- Where it works: halfway along a drawbar inside a spindle shaft that turns at 24,000 rpm, between two stacks of disc springs.
- Why it is needed: bar and discs weigh 0.53 kg over a free span of 187 mm, which would whirl near top speed. The bar's middle must stay within 0.05 mm of the axis.
- Shaft bore: 25.5 mm; a shrink fit outside may close it by 0.02 mm.
- Drawbar: 12.1 mm, ground and hard.
- Disc springs: 23 mm outside, 12.2 mm inside. The end discs stand on their outer rims and press on both sides with up to 4.1 kN.
- Motion: slides up to 4 mm in the shaft and up to 4 mm along the bar at each tool change, greased at assembly only.
- Length available: 8 mm.
- Quantity: 1,500 a year.

Play decides this ring. Its outside is 25.45 mm, so it still has 0.03 mm when the shaft's bore has closed by 0.02 mm. Its bore is 12.13 mm, 0.03 mm over the bar. At worst the bar's middle then sits (0.05 + 0.03) / 2 = 0.04 mm off the axis, inside the limit. With the middle held, the free span is halved, and its whirling speed rises well clear of the running range.

It is 5.5 mm long, which leaves the rest of the room to the springs. So short a ring could cock in its bore, but the discs press squarely on both faces.

42CrMo4 is turned and hardened, because the disc rims bear on it and both diameters slide. Bore and outside are ground to one axis and the faces square to it. The 0.4 mm chamfers keep the corners from scraping the shaft, and leave a flat face out to 24.65 mm, beyond the discs' 23 mm rims.

The part in OpenSCAD (millimetres):

```openscad
// Guide bush. Slides between the two disc stacks, and holds the middle of the drawbar on the axis so that it can't whirl

$fn = 96;

STACK_BORE = 25.5;
CENTRE_PLAY = 0.03;
DRAWBAR_D = 12.1;
BUSH_L = 5.5;
BUSH_BEVEL = 0.4;
BUSH_PLAY = 0.05;  // the rotor's shrink fit takes up to 0.02 of the play in the shaft

stock = 0;
eps = 0.01;

outer = STACK_BORE - BUSH_PLAY + 2 * stock;

module rod(d, z0, z1) {
    translate([0, 0, z0])
        cylinder(d = d, h = z1 - z0);
}

// Rod with both of its round edges chamfered.
module bevelled_rod(d, z0, z1, size) {
    rotate_extrude()
        polygon([
            [0, z0],
            [d / 2 - size, z0],
            [d / 2, z0 + size],
            [d / 2, z1 - size],
            [d / 2 - size, z1],
            [0, z1]
        ]);
}

module bush() {
    difference() {
        bevelled_rod(outer, -stock, BUSH_L + stock, BUSH_BEVEL + 2 * stock);
        rod(DRAWBAR_D + CENTRE_PLAY - 2 * stock, -stock - eps, BUSH_L + stock + eps);
    }
}

bush();
```
